Crews balance our multicopter by sliding its battery tray along two 12 mm round rails, carbon tubes with 1.5 mm walls. Four of the parts wanted here hang the tray from the rails and lock it.

From the rail's axis: the tray's upper face is 12 mm below, with two M3 holes 16 mm apart across the rail. Screw heads under the hub pass 14.3 mm above. At one end of the travel the part's face stops against a rubber flange 19 mm in diameter on the rail; at the other, against a 2 mm cross pin.

Each part carries up to 25 N, and 75 N in a hard landing. It must grip at 0.5 N m from one small hex key, even on a rail slightly under size, and slide freely when slackened. Rain and dust are usual. 1,200 a year.

A light turn of the key must close the jaws fully, yet the weight mustn't hang on a flexing part. So each jaw has its own screw into the tray, and the hinge between the jaws carries none of the weight.

A T-shaped slot under the rail thins that hinge to 1.2 mm. The pinch screw is 9.5 mm above the rail's axis. At 0.5 N m it pulls with about 0.5 / (0.2 × 0.003) = 830 N. Its lever about the hinge is 20.9 mm against the rail's 11.4, so the rail is squeezed with up to 1.5 kN, less what bends the hinge and the tray. The hinge also holds the jaws together against the difference, up to 0.7 kN: about 82 MPa in its 7 × 1.2 mm, which 7075-T6 bears easily.

Whether the rail bears the squeeze is still open. On two lines alone, a 7 mm ring of its wall would bend at about 0.318 × 1,500 × 5.25 / 2.63 = 950 MPa and crack. The close bore props it, least on a thin rail. Before the first batch, tighten a clamp to 0.5 N m on the thinnest rail and look for cracks inside and out.

The bore has 0.05 mm of play a side, and the 1.5 mm slit leaves room to close on a thin rail. The lug ends 13 mm above the axis and passes under the screw heads. The body is 23 mm wide and 7 mm thick.

It is milled from 7075-T6 flat bar, which stands repeated flexing better than a softer alloy, and anodised.

CAD program (CadQuery, mm):

```python
"""Tray clamp. The rail runs along z, y is up. Each jaw has its own screw in the tray, so the hinge between them carries no weight."""

import cadquery as cq

M3, M3_CLEAR = 3, 3.2
THREAD_DEPTH = 7  # blind M3 threads
CLAMP_PLAY = 0.05  # a side, in slit clamps
ROD_SLIT = 1.5  # it stays open until the thinnest rail is gripped
LEAD_IN = 0.4
CUTTER_R = 1.6  # inside corners of small milled and routed pieces
EDGE = 1  # broken outside corners
RING_T = 7
ROD_D = 12
TRAY_DROP = 12
TRAY_CLAMP_W = 23
TRAY_CLAMP_SCREWS = 16
TRAY_LUG_W, TRAY_LUG_FROM, TRAY_LUG, TRAY_PINCH = 16, 6, 13, 9.5
TRAY_RELIEF_L, TRAY_RELIEF_W, TRAY_HINGE_T = 9, 3.6, 1.2  # a T-slot under the rail leaves a hinge between the clamp's jaws
BOTH = (1, -1)


def mirrored(half):
    """An outline from its right half."""
    return [*half, *((-x, y) for x, y in reversed(half))]


def tray_clamp_body():
    corners = mirrored([(TRAY_CLAMP_W / 2, -TRAY_DROP), (TRAY_CLAMP_W / 2, 0), (TRAY_LUG_W / 2, TRAY_LUG_FROM), (TRAY_LUG_W / 2, TRAY_LUG)])
    lug_root = cq.selectors.BoxSelector(
        (-TRAY_LUG_W / 2 - 0.5, TRAY_LUG_FROM - 0.5, -RING_T),
        (TRAY_LUG_W / 2 + 0.5, TRAY_LUG_FROM + 0.5, RING_T),
    )
    return (
        cq.Workplane("XY")
        .polyline(corners).close()
        .extrude(RING_T / 2, both=True)
        .edges("|Z").edges(lug_root).fillet(CUTTER_R)
        .edges("|Z and >Y").fillet(EDGE)
    )


def tray_clamp_relief():
    floor = TRAY_HINGE_T - TRAY_DROP
    roof = floor + TRAY_RELIEF_W
    corners = mirrored([(TRAY_RELIEF_L / 2, floor), (TRAY_RELIEF_L / 2, roof), (TRAY_RELIEF_W / 2, roof), (TRAY_RELIEF_W / 2, 0)])
    return (
        cq.Workplane("XY")
        .polyline(corners).close()
        .extrude(RING_T / 2, both=True)
        .edges("|Z").edges("<X or >X").fillet(CUTTER_R)
    )


rod = cq.Workplane("XY").circle(ROD_D / 2 + CLAMP_PLAY).extrude(RING_T, both=True)
slit = cq.Workplane("XY").box(ROD_SLIT, TRAY_LUG, 2 * RING_T, centered=(True, False, True))

# the pinch screw comes from +x and is tapped in the far jaw
seat = cq.Workplane("YZ", origin=(TRAY_LUG_W / 2, TRAY_PINCH, 0))
pinch_thread = seat.circle(M3 / 2).extrude(-TRAY_LUG_W)
pinch_clearance = seat.circle(M3_CLEAR / 2).extrude(-TRAY_LUG_W / 2)

tray_threads = (
    cq.Workplane("XZ", origin=(0, -TRAY_DROP, 0))
    .pushPoints([(i * TRAY_CLAMP_SCREWS / 2, 0) for i in BOTH])
    .circle(M3 / 2)
    .extrude(-THREAD_DEPTH)
)

clamp = (
    tray_clamp_body()
    .cut(rod)
    .edges(cq.selectors.RadiusNthSelector(-1)).chamfer(LEAD_IN)
    .cut(tray_clamp_relief())
    .cut(slit)
    .cut(pinch_thread)
    .cut(pinch_clearance)
    .cut(tray_threads)
)

result = clamp
```
